Under a feed wagon's discharge belt the frame is open, and a hand could reach the belt from below. This part shuts it, while crumbs and wash water must still fall out. 60 a year.

Datum: the point under the belt's middle, on the frame's underside; "along" is the wagon's length.

- Three 50 mm cross tubes lie at −450, −243 and +243 mm along. Each has M6 threads at 0 and ±440 mm across.
- M10 hexagon heads stand under these tubes at ±512 mm across; a socket must reach them with the part in place.
- The side tubes' inner edges are at ±540 mm. The next cross tube begins at +310 mm along.
- The belt's lower run is 72 mm above. Openings must satisfy ISO 13857 for fingers.
- Feed acid and daily washing; removable from below.

Nothing rests on this plate but crumbs, so it is a flat 1.5 mm sheet of 304, laser-cut with all its openings in one go.

At 1,110 × 780 mm it laps each side tube by 15 mm and stops 5 mm short of the next cross tube.

In all, 135 slots let dirt and water through. They are 8 mm wide, which for a finger asks 20 mm of distance, and the belt is 72 mm away. A pitch of 24 mm leaves 16 mm of metal between them. Two rows, each slot 188 mm long, fill the open bay between the second and third tubes and leave a 22 mm strip across the middle to tie the bars together.

The bay between the first and second tubes is 157 mm long, and on plain sheet the crumbs and water that get there would stay. So it has a third row at the same pitch: 45 slots, 8 mm wide and 120 mm long, with their middles at −346.5 mm along.

Nine 6.6 mm holes take the M6 screws. Six 28 mm holes let a socket onto the M10 heads, so those bolts can be tightened without taking the plate off.

The model, in build123d:

```python
"""Belly plate. Shuts the frame under the belt; crumbs and wash water fall through its slots.
Y runs along the wagon, with the belt's middle at Y = 640; the top face, Z = 1.5, lies against the frame's underside."""

from build123d import *

DECK_BOLT_X, HOPPER_FEET = 512, (-1075, -430, 190)
PANEL_T = 1.5
BELT_Y = 640
BELT_FOOT = 243
BELLY_W, BELLY_Y, BELLY_SLOT, BELLY_PITCH, BELLY_SCREW_X = 1110, (165, 945), 8, 24, (-440, 0, 440)
BATTERY_Y = 1110
TRAY_FOOT = 135
CROSS_Y = (*HOPPER_FEET, BELT_Y - BELT_FOOT, BELT_Y + BELT_FOOT, BATTERY_Y - TRAY_FOOT, BATTERY_Y + TRAY_FOOT)
BELLY_SCREWS = [(x, y) for y in CROSS_Y[2:5] for x in BELLY_SCREW_X]
CLEAR = {3: 3.2, 4: 4.5, 5: 5.5, 6: 6.6, 8: 9, 10: 11, 12: 13.5, 16: 17.5, 20: 21}
THROUGH = 3000
BOTH, CENTRE, CUT = (-1, 1), [(0, 0)], Mode.SUBTRACT


def pair(x, y=0):
    return [(-x, y), (x, y)]


def pad(sketch, z0, z1, plane=Plane.XY, mode=Mode.ADD):
    """Extrudes a sketch from z0 to z1 over a plane."""
    extrude(plane.offset(z0) * sketch, z1 - z0, dir=plane.z_dir, mode=mode)


def block(w, h, z0, z1, at=CENTRE, r=0, plane=Plane.XY, mode=Mode.ADD):
    with BuildSketch() as face:
        with Locations(*at):
            RectangleRounded(w, h, r) if r else Rectangle(w, h)
    pad(face.sketch, z0, z1, plane, mode)


def boss(d, z0, z1, at=CENTRE, plane=Plane.XY, mode=Mode.ADD):
    with BuildSketch() as face:
        with Locations(*at):
            Circle(d / 2)
    pad(face.sketch, z0, z1, plane, mode)


def oblong(d, between, z0, z1, at=CENTRE, angle=0, plane=Plane.XY, mode=Mode.ADD):
    with BuildSketch() as face:
        with Locations(*at):
            SlotCenterToCenter(between, d, rotation=angle)
    pad(face.sketch, z0, z1, plane, mode)


def holes(d, at=CENTRE, z0=-THROUGH, z1=THROUGH, plane=Plane.XY):
    boss(d, z0, z1, at, plane, CUT)


def slots(d, between, at=CENTRE, angle=0):
    oblong(d, between, -THROUGH, THROUGH, at, angle, mode=CUT)


with BuildPart() as piece:
    block(BELLY_W, BELLY_Y[1] - BELLY_Y[0], 0, PANEL_T, [(0, sum(BELLY_Y) / 2)], r=10)
    slots(BELLY_SLOT, 180, [(k * BELLY_PITCH, BELT_Y + 105 * s) for k in range(-22, 23) for s in BOTH], 90)
    slots(BELLY_SLOT, 112, [(k * BELLY_PITCH, sum(CROSS_Y[2:4]) / 2) for k in range(-22, 23)], 90)  # drains the short bay beside the belt
    holes(CLEAR[6], BELLY_SCREWS)
    holes(28, [p for y in CROSS_Y[2:5] for p in pair(DECK_BOLT_X, y)])

result = piece.part
```
